The fibre drum on our robot has a coupler and a loop of fibre inside its open end. Design the lid that protects them. It comes off whenever a drum is changed.

The drum's end has a recess 176 mm across, with a ledge that reaches in to 142 mm; the ledge lies 4.5 mm below the drum's outer face. Three screw bosses with 2.3 mm pilot holes for tapping screws end level with the ledge, on a 134 mm circle at 100, 220 and 340 degrees. The coupler rises to 6.5 mm below the ledge.

The lid also carries a 14 mm knob with an M4 thread, for winding by hand: allow 20 N on it. Expect mud, rain and the odd kick. One for each robot, so 40 a year.

A kick on a flat plastic disc this wide would push it into the fibre, so stiffness matters more than strength. I have it laser-cut from aluminium 5052-H32 sheet, which costs no tooling either, with its edges broken. It stays bare, as this alloy stands mud and rain.

The disc is 175.2 mm across, 0.4 mm clear of the recess all round, and 2.5 mm thick. It is flat on both sides, and its outer face lies 2 mm below the drum's.

Printed in PA12, the lid wouldn't keep a kick off the fibre. A plain PA12 disc (1700 MPa) of this thickness, borne at 142 mm, gives 0.09 mm per newton in the middle, and two crossing ribs 6 mm high and a middle thickened by 2 mm make it at most eight times as stiff. A kick of 300 N then drives the ribs in by over 3 mm, and they have 0.5 mm. The flat aluminium disc (70000 MPa) gives 0.8 mm under the same kick, of the 6.5 mm above the coupler. Even under the knob's screw, with a button head 2.2 mm high, 3.5 mm is left.

Three 3.4 mm holes take the tapping screws, few enough for a quick change. The knob's 4.5 mm hole is 36 mm from the centre, with its screw put in from inside. There, 20 N gives 0.7 N m to wind with.

The model, in CadQuery:

```python
"""Spool lid. z points outward along the drum's axis; the ledge is at z = 80.5 and the drum's outer face at z = 85."""

from math import cos, radians, sin
import cadquery as cq


def polar(r, angle, centre=(0, 0)):
    return centre[0] + r * cos(radians(angle)), centre[1] + r * sin(radians(angle))


def bolt_circle(d, count, start=0, centre=(0, 0)):
    return [polar(d / 2, start + 360 * k / count, centre) for k in range(count)]


CLEAR = {3: 3.4, 4: 4.5, 5: 5.5, 6: 6.6, 8: 9}  # ISO 273 clearance holes
SPOOL_D = 190
SPOOL_LID = (80.5, 83)  # aluminium 5052-H32 sheet; flat, to keep clear of the coupler when it is kicked
SPOOL_LID_SCREWS = bolt_circle(134, 3, 100)
SPOOL_KNOB = polar(36, -30)

low, high = SPOOL_LID
lid = (
    cq.Workplane("XY", origin=(0, 0, low))
    .circle(SPOOL_D / 2 - 7.4)
    .extrude(high - low)
    .faces(">Z")
    .workplane()
    .pushPoints(SPOOL_LID_SCREWS)
    .hole(CLEAR[3])
    .faces(">Z")
    .workplane()
    .pushPoints([SPOOL_KNOB])
    .hole(CLEAR[4])
)

result = lid
```
